A warning lamp sits in an open window in a robot's plastic nose, and this part forms the recess behind it. Origin: the window's centre on the wall's inner face. The wall is 3 mm ABS and leans back 12 degrees. The window is 280 mm wide and 63 mm high along the wall, with 15 mm corners. The lamp is 212 mm long and 50 mm across; its axis lies 5 mm behind the origin. Its two feet, tapped M4, are 96 mm either side of centre and 27 mm behind its axis. Its lead leaves 18 mm inboard of one foot and needs a 10 mm hole. Brackets touch the wall from 40 mm below the origin downward; hoses pass 60 mm behind it. Rain blows straight in and must not stay. We need 300 a year.

Rain enters freely, so the recess has to drain itself. The wall's lean tips the pan 12 degrees down toward its back. With 5 degrees of draft the lower wall still falls 7 degrees inward, and two 5 mm holes at its rear let the water out. The mouth's lower edge, rounded to 4 mm, falls toward the nose; left open, it would form a groove 3 mm deep along the glue line, where about half a millilitre of rain would stay. So once the pan is glued in, that groove is filled along its whole length with a bead of sealant that slopes from the window's edge down to the lower wall. The model shows the pan as formed, without the bead.

Vacuum forming suits an open tray at 300 a year, and ABS bonds to the ABS nose. The wall is 2 mm. The floor is 32 mm deep, where the lamp's feet land, with two 4.5 mm screw holes and one of 10 mm for the lead. The 286 x 66 mm mouth clears the window all round.

The glued flange is 318 mm wide and reaches 50 mm up but only 38 mm down, because of the brackets. Below the mouth's rounded edge that leaves about 1 mm of flat land, so the sides and top, with 12 mm or more, carry the bond.

The model, in CadQuery:

```python
"""Lamp pan."""

import math
import cadquery as cq

SIDES = (1, -1)
CLEAR = {3: 3.2, 4: 4.5, 5: 5.5, 6: 6.6, 8: 9}  # clearance holes by thread
WINDOW_R = 15
PAN_W, PAN_H, PAN_DEEP, PAN_T, PAN_DRAFT = 286, 66, 32, 2, 5  # the lamp's recess
PAN_FLANGE = (318, -38, 50)  # width, lower edge, upper edge
PAN_DRAIN_D, PAN_DRAIN_X, PAN_DRAIN_Z = 5, 50, 26  # rain leaves at the back of the lower wall
LAMP_FOOT_X = 96
LAMP_LEAD_HOLE = 10


def lamp_pan_body(grow):
    """The pan's room (grow 0) or its outside (grow PAN_T), standing on the flange's glued face."""
    shrink = 2 * (PAN_DEEP + grow) * math.tan(math.radians(PAN_DRAFT))
    w, h, r = PAN_W + 2 * grow, PAN_H + 2 * grow, WINDOW_R + grow
    base = cq.Sketch().rect(w, h).vertices().fillet(r)
    top = cq.Sketch().rect(w - shrink, h - shrink).vertices().fillet(r - shrink / 2)
    body = (
        cq.Workplane("XY")
        .placeSketch(base, top.moved(cq.Location(cq.Vector(0, 0, PAN_DEEP + grow))))
        .loft(ruled=True)
        .faces(">Z")
        .edges()
        .fillet(4 + grow)
    )
    flange = cq.Workplane("XY", origin=(0, 0, grow)).rect(PAN_W + 100, PAN_H + 100).extrude(-10)
    body = body.union(flange)
    mouth = body.faces("|Z").faces(">Z[1]").val().innerWires()[0]
    return body.newObject(mouth.Edges()).fillet(4 - grow)  # the mouth; once glued in, sealant fills the groove at its lower edge


PAN_HOLES = [(-LAMP_FOOT_X, CLEAR[4]), (LAMP_FOOT_X, CLEAR[4]), (-LAMP_FOOT_X + 18, LAMP_LEAD_HOLE)]  # x to the right as seen from outside the window (the pan's own x runs left), diameter

width, low, high = PAN_FLANGE
pan = (
    lamp_pan_body(PAN_T)
    .cut(lamp_pan_body(0))
    .intersect(
        cq.Workplane("XY")
        .center(0, (low + high) / 2)
        .rect(width, high - low)
        .extrude(2 * PAN_DEEP)
    )
)
for x, d in PAN_HOLES:
    pan = pan.cut(cq.Workplane("XY").center(-x, 0).circle(d / 2).extrude(2 * PAN_DEEP))
pan = pan.cut(
    cq.Workplane("XZ")
    .pushPoints([(s * PAN_DRAIN_X, PAN_DRAIN_Z) for s in SIDES])
    .circle(PAN_DRAIN_D / 2)
    .extrude(PAN_H)
)

result = pan
```
